One thin gear shaft in a palm-sized actuator turns in two identical bearings, one at each end. We need 12,000 of them a year.

- Journal: hardened and ground steel, 1.19 mm, with a 0.1 chamfer at its tip and a 0.1 fillet where it meets its gear, which the bore's mouth must clear, up to 1,010 rpm, reversing. Wanted play 0.01.
- Seats: reamed 2.2 mm holes in aluminium, 1.2 deep. One opens onto the face of a motor, and the bearing must end at least 0.2 short of it.
- Gears: their end faces run 0.18 above the seat's mouth with 0.03 of end play, so the bearing also takes thrust. The lower gear turns at up to 9,090 rpm.
- Room round one seat: a post 3.6 mm across.
- Radial load: about 60 N at stall, 15 N continuous.
- Lubrication: grease at assembly only.

Phosphor bronze suits a slow, greased steel journal with short heavy loads, and it turns cleanly from bar at this size.

The length is 1.1 overall. With 0.15 of that as a flange, the body goes 0.95 into the 1.2 seat and stops 0.25 short of the motor. Less the chamfers at the bore's mouth and the journal's tip, about 0.9 carries load: 60/(1.2 × 0.9) = 56 MPa at stall and 14 MPa continuous.

The flange is 2.6 across, well inside the 3.6 post. It sets the depth when the bush is pressed home, and its face takes the gears' thrust, so no gear rubs on aluminium.

The body is 2.22, a 0.02 press in the seat. Pressing closes the 1.2 bore by about as much, so the bore is reamed to size again in place. That restores the 0.01 play.

The model, in FreeCAD:

```python
"""Bush A. The flange stands on z = 0 and takes the gears' thrust."""

import FreeCAD as App
import Part
from FreeCAD import Vector

EDGE_BREAK = 0.1
BUSH_BORE = {"A": 1.2, "B": 1.5}
JOURNAL_R = 0.1
BUSH_D = 2.2
BUSH_PRESS = 0.02
BUSH_L = {"A": 1.1, "B": 1.3}  # shaft A's lower seat opens into the motor's bore, so bush and journal end short of the motor's face
BUSH_FLANGE_D, BUSH_FLANGE_T = 2.6, 0.15


def turned(profile):
    """Revolves a half section of (radius, height) points about the z axis."""
    points = [Vector(r, 0, z) for r, z in profile]
    section = Part.Face(Part.makePolygon(points + points[:1]))
    return section.revolve(Vector(0, 0, 0), Vector(0, 0, 1), 360)


shaft = "A"

body, flange, end, c = (BUSH_D + BUSH_PRESS) / 2, BUSH_FLANGE_D / 2, BUSH_FLANGE_T - BUSH_L[shaft], EDGE_BREAK
bore = BUSH_BORE[shaft] / 2

result = turned([
    (bore, end), (body - c, end), (body, end + c), (body, 0), (flange, 0), (flange, BUSH_FLANGE_T),
    (bore + JOURNAL_R, BUSH_FLANGE_T), (bore, BUSH_FLANGE_T - JOURNAL_R),
])
Part.show(result)
```
